Each of four arms carries one motor of a toy quadcopter: 800,000 a year. Datum: motor axis, at the level of the chassis's screw bosses; x points outboard, mm.

Motor: can 7.0, front face at z 6.1, nose 2.5, pressed in from below. Propeller hub from z 7.8, sweeping 20.2 radius. Two 0.7 leads run inboard from below the motor, hidden.

Chassis: bosses of 3.2 at (−27.6, ±4.2), for tapping screws 1.4 × 5 with 2.7 heads; deck at z −3.3 inboard of x −24; rim slot 4.95 wide. A foam body rests at z 2.9 from x −22.5 to −26, and is hollow inboard of that. A circuit board's underside is at z 1.8 inboard of x −31.3, and beyond y ±2.7 inboard of x −29.8.

A foot closes the motor from below: rim at z −5.2; straps at ±y, inner radius 4.6, with windows 2.8 wide whose upper edge is at z 0.85; a key 2.4 × 1.8 outboard; a hood over the leads inboard, out to x −7 and up to z −3.4.

Landing pushes 7 N up at the axis, 14 N at worst. Air from the propeller must get past.

Landing bends this part far more than flying does, so I want a tough plastic and a beam that deepens inboard. Injection-moulded PP gives both.

The beam is a channel open below, with the leads inside, gripped by three pairs of ribs. It is 3.9 wide and 4.5 deep next to the motor, then 4.6 by 6.2 at the root. At 14 N the beam's worst section, in the heel's taper at x −34, carries 136 N·mm on 5.7 mm³, or 24 N/mm². Two lugs, 2.2 thick, take the screws. The heel reaches x −37.5 and bears on the deck 9.9 behind them, sloping down to pass under the board.

The sleeve is 9 outside. Its top 2.8 is bored 6.96 to grip the can under a 1 mm lip, which sets the height and takes the landing force. Lower down the bore has draft, and four crush ribs steady the can. Barbs at ±y take the straps, and a notch takes the key. The slit in the sleeve's inboard side stops at z 0.4, under the beam's roof. Carried on to the roof's top at z 1.2, it would show the leads from above over 3 mm.

CAD program (build123d, mm):

```python
"""Arm. DECK_Z, ARM_Z, RIM_Z and MOTOR_Z count from the floor; the part's own heights count from the lugs' seat."""

import math
from build123d import *

ROTOR_Y = 51.5
DECK_Z = 13.3  # top of the tray's deck
ARM_Z = 16.6  # seat of the arms' lugs
RIM_Z = 19.5  # the tray's rim, which the foam's belly is drawn onto
MOTOR_Z = 22.7  # front face of the motors
WALL = 0.8
DRAFT = 0.6
CLEAR_D = 1.6
BEAM_W, ROOT_W, BEAM_TOP, RAMP_FOOT, RAMP_HEAD = 3.9, 4.6, 1.2, 11.5, 15.5
BEAM_UNDER, ROOT_TOP = ARM_Z - DECK_Z, RIM_Z - ARM_Z  # the root lies on the deck and is flush with the rim
ARM_L, HEEL_TOP = 37.5, -1.6  # the heel tapers away under the board
COLLAR_X, COLLAR_W, COLLAR_D = 20.3, 6.6, 2.4
SLIT_W, SLIT_END = 1, 7.5
GROOVE_W, FORK_X = 1.7, 28.4  # way for the leads; its roof ties the lugs together, and it opens upward behind them
PINCH_XS, PINCH_GAP, PINCH_L = (9, 16.5, 24), 0.6, 0.9  # pairs of ribs in the groove grip the leads, one above the other
LUG_X, LUG_Y, LUG_W, LUG_T = 27.6, 4.2, 3.4, 2.2  # two screws hold the root down on the deck
SLEEVE_D, SLEEVE_UNDER, LIP_T, LIP_HOLE_D = 9, 5.1, 1, 3.2
SEAT_L, MOTOR_GRIP = 2.8, 0.04  # the part of the bore without draft, and its interference
CRUSH_RIBS, CRUSH_RIB_W, CRUSH_GRIP = 4, 0.8, 0.1  # they steady the can in the drafted part, clear of slit and key
BARB_W, BARB_OUT, BARB_TOP, BARB_RAMP = 2.4, 0.6, 0.6, 1.8
FOOT_KEY_W, FOOT_KEY_H, FOOT_KEY_PLAY = 2.4, 1.8, 0.15  # a tab on the rim enters a notch of the holder, so the hood faces the arm
MOTOR_D = 7
UP = (Align.CENTER, Align.CENTER, Align.MIN)


def lean(height, angle=DRAFT):
    return abs(height) * math.tan(math.radians(angle))


def both_sides(half):
    """A closed outline from its right half."""
    return [(x, y) for x, y, *_ in half] + [(-x, y) for x, y, *_ in reversed(half)]


def rounded_outline(half, inset=0.0):
    """A symmetric sketch from its right half's corners and their radii."""
    with BuildSketch() as outline:
        Polygon(*both_sides(half)[::-1], align=None)
        for x, y, radius in half:
            fillet([v for v in outline.vertices() if math.hypot(abs(v.X) - x, v.Y - y) < 1e-3], radius)
        if inset:
            offset(amount=-inset)
    return outline.sketch


def drafted(sketch, start, end, angle=DRAFT):
    """A prism from the level start to the level end that narrows on its way."""
    with BuildPart() as prism:
        way = (0, 0, math.copysign(1, end - start))
        extrude(Pos(Z=start) * sketch, abs(end - start), dir=way)
        draft([face for face in prism.faces() if abs(face.normal_at().Z) < 0.5], Plane((0, 0, start), z_dir=way), angle)
    return prism.part


def rounded_polygon(corners, radius):
    """A sketch from corners that run clockwise."""
    with BuildSketch() as outline:
        Polygon(*corners[::-1], align=None)
        fillet(outline.vertices(), radius)
    return outline.sketch


def tapered_section(side, widths):
    """A side view (x, z) made as wide as widths says at each level: (z, width), rising."""
    with BuildPart() as part:
        with BuildSketch(Plane.XZ):
            Polygon(*side, align=None)
        extrude(amount=max(width for _, width in widths), both=True)
        with BuildSketch(Plane.YZ):
            Polygon(*both_sides([(width / 2, z) for z, width in widths]), align=None)
        extrude(amount=ROTOR_Y, both=True, mode=Mode.INTERSECT)
    return part.part


def rounded_rectangle(width, length, radius):
    return rounded_outline([(width / 2, length / 2, radius), (width / 2, -length / 2, radius)])


def beam_side():
    """Side view of the arm's beam, from the holder to the heel."""
    return [(0, -BEAM_UNDER), (0, BEAM_TOP), (-RAMP_FOOT, BEAM_TOP), (-RAMP_HEAD, ROOT_TOP), (-FORK_X, ROOT_TOP), (-ARM_L, HEEL_TOP), (-ARM_L, -BEAM_UNDER)]


def pinch_ribs():
    """A pair of ribs in the arm's groove, with a lead-in from below."""
    mouth, lead_in = GROOVE_W / 2, 0.5 - BEAM_UNDER
    with BuildPart() as ribs:
        with BuildSketch(Plane.YZ):
            Polygon((mouth, lead_in), (mouth, ROOT_TOP), (PINCH_GAP / 2 - lean(ROOT_TOP), ROOT_TOP), (PINCH_GAP / 2 + lean(lead_in + 1), lead_in + 1), align=None)
            mirror(about=Plane.YZ)
        extrude(amount=PINCH_L, both=True)
        add(drafted(rounded_rectangle(PINCH_L, BEAM_W, 0.2), ROOT_TOP, -BEAM_UNDER), mode=Mode.INTERSECT)
    return ribs.part


def groove():
    """The leads' way, open below, less the ribs that grip them."""
    roof = [(-SLEEVE_D / 2 - lean(BEAM_UNDER + BEAM_TOP), BEAM_TOP - WALL), *[(x, z - WALL) for x, z in beam_side()[2:5]]]
    side = [(-SLEEVE_D / 2, -BEAM_UNDER), *roof, (-FORK_X, ROOT_TOP), (-ARM_L, ROOT_TOP), (-ARM_L, -BEAM_UNDER)]
    with BuildPart() as way:
        add(tapered_section(side, [(-BEAM_UNDER, GROOVE_W), (ROOT_TOP, GROOVE_W - 2 * lean(BEAM_UNDER + ROOT_TOP))]))
        with Locations(*[(-x, 0) for x in PINCH_XS]):
            add(pinch_ribs(), mode=Mode.SUBTRACT)
    return way.part


sleeve_r, bore_r, face = SLEEVE_D / 2, (MOTOR_D - MOTOR_GRIP) / 2, MOTOR_Z - ARM_Z
mouth_r = bore_r + lean(face - SEAT_L + SLEEVE_UNDER)
with BuildSketch() as collar:
    with Locations((-COLLAR_X, 0)):
        SlotOverall(COLLAR_W, COLLAR_D, rotation=90)
beam = rounded_polygon([(-bore_r, BEAM_W / 2), (-bore_r, -BEAM_W / 2), (-RAMP_FOOT, -BEAM_W / 2), (-RAMP_HEAD, -ROOT_W / 2), (-ARM_L - 1, -ROOT_W / 2), (-ARM_L - 1, ROOT_W / 2),
                        (-RAMP_HEAD, ROOT_W / 2), (-RAMP_FOOT, BEAM_W / 2)], 0.3)
with BuildPart() as arm:
    add([drafted(plan, 0, level) for plan in (beam, collar.sketch) for level in (ROOT_TOP, -BEAM_UNDER)])
    with BuildSketch(Plane.XZ):
        Polygon(*beam_side(), align=None)
    extrude(amount=COLLAR_W, both=True, mode=Mode.INTERSECT)
    with BuildSketch(Plane.XZ) as side:  # motor holder
        Polygon((0, -SLEEVE_UNDER), (sleeve_r - lean(SLEEVE_UNDER), -SLEEVE_UNDER), (sleeve_r, 0), (sleeve_r - lean(face + LIP_T, 1), face + LIP_T), (0, face + LIP_T), align=None)
        fillet(side.vertices().group_by(Axis.Y)[-1].sort_by(Axis.X)[-1], 0.6)
    revolve(axis=Axis.Z)
    with BuildSketch(Plane.YZ):  # barbs for the foot's straps
        Polygon(*both_sides([(sleeve_r - 0.2, -BARB_RAMP), (sleeve_r + BARB_OUT, 0), (sleeve_r + BARB_OUT, BARB_TOP)]), align=None)
    extrude(amount=BARB_W / 2, both=True)
    with BuildSketch():  # lugs
        with Locations((-LUG_X, 0)):
            SlotCenterToCenter(2 * LUG_Y, LUG_W, rotation=90)
            with GridLocations(0, 2 * LUG_Y, 1, 2):
                Circle(CLEAR_D / 2, mode=Mode.SUBTRACT)
    extrude(amount=LUG_T)
    with BuildSketch(Plane.XZ):  # seat of the 7 mm can, under its lip
        Polygon((0, -SLEEVE_UNDER), (mouth_r + 0.15, -SLEEVE_UNDER), (mouth_r, 0.4 - SLEEVE_UNDER), (bore_r, face - SEAT_L), (bore_r, face), (LIP_HOLE_D / 2, face),
                (LIP_HOLE_D / 2, face + LIP_T), (0, face + LIP_T), align=None)
    revolve(axis=Axis.Z, mode=Mode.SUBTRACT)
    with BuildSketch(Plane.XY.offset(0.4 - SLEEVE_UNDER)):  # crush ribs
        with PolarLocations((MOTOR_D - CRUSH_GRIP) / 2, CRUSH_RIBS, start_angle=180 / CRUSH_RIBS):
            Rectangle(WALL / 2, CRUSH_RIB_W, align=(Align.MIN, Align.CENTER))
    extrude(amount=SLEEVE_UNDER + face - SEAT_L)
    add(groove(), mode=Mode.SUBTRACT)
    with BuildSketch(Plane.XY.offset(-SLEEVE_UNDER)):  # slit that lets the holder spring; it stops under the beam's roof, which hides the leads
        Rectangle(SLIT_END, SLIT_W + 2 * lean(SLEEVE_UNDER + BEAM_TOP - WALL), align=(Align.MAX, Align.CENTER))
    extrude(amount=SLEEVE_UNDER + BEAM_TOP - WALL, taper=DRAFT, mode=Mode.SUBTRACT)
    with Locations((sleeve_r, 0, -SLEEVE_UNDER)):  # notch for the foot's key
        Box(sleeve_r, FOOT_KEY_W + 2 * FOOT_KEY_PLAY, FOOT_KEY_H + FOOT_KEY_PLAY, align=UP, mode=Mode.SUBTRACT)

result = arm.part
```
